- Turns a servo's rotation into the pull of a wire that moves an aircraft's control surface.
- Datum: the servo's shaft axis.
- The servo comes with its own small moulded horn, which fits its toothed shaft: hub 6.8 mm across and 5 mm long, ending 0.8 mm past the middle of the wing's slot; one blade, flush with that end, 4 mm wide, reaching 9 mm from the axis and 2.4 mm thick. An M2 screw goes down the axis. This part extends that horn.
- Wire: 1.5 mm stainless, hooked in 27 mm from the axis. Play there becomes play at the control surface. Shorter throws should be possible for experiments.
- It swings 25° each way, through a 5.6 mm slot in the wing's skin.
- Stall torque of 0.25 N·m, so 9.3 N at the wire.
- Outdoors, 0 to 40 °C.
- Two per aircraft: 120 a year.

Printing a fine toothed bore would be the weak point, so the arm is bonded over the servo's own horn instead. A pocket 3 mm deep takes the blade and the last 3 mm of the hub, with 0.1 mm for glue. The blade carries the torque by its shape, and the M2 screw holds the stack on the shaft.

The arm is 4.4 mm thick, which leaves 0.6 mm on each side in the slot. It tapers from 9.5 mm wide near the shaft to 4.6 mm at the tip, as the bending falls. At the end of the pocket 9.3 N acts on an 18 mm lever, which gives about 3 MPa. PA12 carries that easily.

Three holes at 27, 22 and 17 mm give full throw and two shorter ones. They are drilled to 1.55 mm after sintering, because printed holes would be too loose or too tight on the wire. The arm is sintered on its side, with the pocket upward.

The part in CadQuery (millimetres):

```python
"""Servo arm. Is bonded over the servo's own horn, and held by its screw. The origin is on the servo's shaft, which runs along x."""

import cadquery as cq

BOND = 0.1
ARM_R = 27
POST, POST_TOP, POST_BASE, HOLE_PITCH, LINK_HOLE = 4.4, 4.6, 9.5, 5, 1.55  # the holes are drilled for the wire
SPLINE_HUB = 6.8
SPLINE_BLADE = (4, 9)
SPLINE_HUB_X = (-4.2, 0.8)


def post(top, foot):
    """The tapered part of the arm, from z = foot to 2.2 past its highest hole, which is at z = top."""
    return (
        cq.Workplane("YZ")
        .polyline([(-POST_BASE / 2, foot), (POST_BASE / 2, foot), (POST_TOP / 2, top + 2.2), (-POST_TOP / 2, top + 2.2)])
        .close()
        .pushPoints([(0, top - k * HOLE_PITCH) for k in range(3)])
        .circle(LINK_HOLE / 2)
        .extrude(POST / 2, both=True)
    )


def spline_horn(grow):
    plane = cq.Workplane("YZ").workplane(offset=SPLINE_HUB_X[1])
    length = SPLINE_BLADE[1] + grow
    hub = plane.circle(SPLINE_HUB / 2 + grow).extrude(-POST)
    blade = (
        plane.center(0, length / 2)
        .rect(SPLINE_BLADE[0] + 2 * grow, length)
        .extrude(-POST)
        .edges("|X")
        .fillet(1)
    )
    return hub.union(blade)


arm = (
    cq.Workplane("YZ")
    .moveTo(-POST_BASE / 2, 0)
    .threePointArc((0, -POST_BASE / 2), (POST_BASE / 2, 0))
    .lineTo(POST_BASE / 2, 10)
    .lineTo(-POST_BASE / 2, 10)
    .close()
    .moveTo(0, 0)
    .circle(2.4 / 2)
    .extrude(POST / 2, both=True)
    .union(post(ARM_R, 10))
    .edges("|X and >Z")
    .fillet(1)
    .cut(spline_horn(BOND))
)

result = arm
```
